A 20 kg welding-wire spool turns on a horizontal axle on a moving robot. When the feeder stops, the spool must not run on and throw loose wire. We need the friction element between the spool's nylon hub and a fixed steel disc.

- Fixed disc: 68 mm across, flat.
- The axle's foot, 38 mm across, stands in the middle.
- The hub's face is flat, from 40 to 104 mm across.
- A spring presses the hub toward the disc with 60 N. The working gap between the faces is 2.4 mm, and the hub can lift another 0.3 mm.
- The drag should be smooth and light, around half a newton metre, dry and without squeal.
- 150 a year; it will be replaced when worn.

Felt drags softly on nylon, needs no lubricant and follows small errors of both faces.

The ring uses all the width that the disc and hub share: 68 mm outside, and 40 mm inside, which clears the axle's foot by 1 mm all round. Its mean radius is 27 mm. With a friction of about 0.3 the drag is 60 × 0.3 × 0.027 = 0.5 N·m, as asked; the true friction has to be tried. The pressure is only 60 N on 2,375 mm², or 0.025 MPa.

It is 3 mm thick in a 2.4 mm gap, so it is squeezed by 0.6 mm. If the robot's motion lifts the hub by its 0.3 mm, the felt can still follow.

A flat ring is cut by laser from sheet. It is glued to the steel disc, so that it slides on the hub's face only.

The part in build123d (millimetres):

```python
"""Brake felt."""

from build123d import *

ADD = Mode.ADD
CUT = Mode.SUBTRACT
MIDDLE = (0, 0)


def point(axis, level, at=MIDDLE):
    u, v = at[:2]
    return Vector(*{"X": (level, u, v), "Y": (u, level, v), "Z": (u, v, level)}[axis[-1]])


def disc(axis, at, d, start, end, mode=ADD):
    places = at if isinstance(at, list) else [at]
    add([Solid.make_cylinder(d / 2, abs(end - start), Plane(point(axis, min(start, end), p), z_dir=point(axis, 1))) for p in places], mode=mode)


AXLE_WASHER_D = 38
BRAKE_D = 68
FELT = 3
bore = AXLE_WASHER_D + 2
d = BRAKE_D
width = FELT

with BuildPart() as ring:
    disc("Z", MIDDLE, d, 0, width)
    disc("Z", MIDDLE, bore, 0, width, CUT)

result = ring.part
```
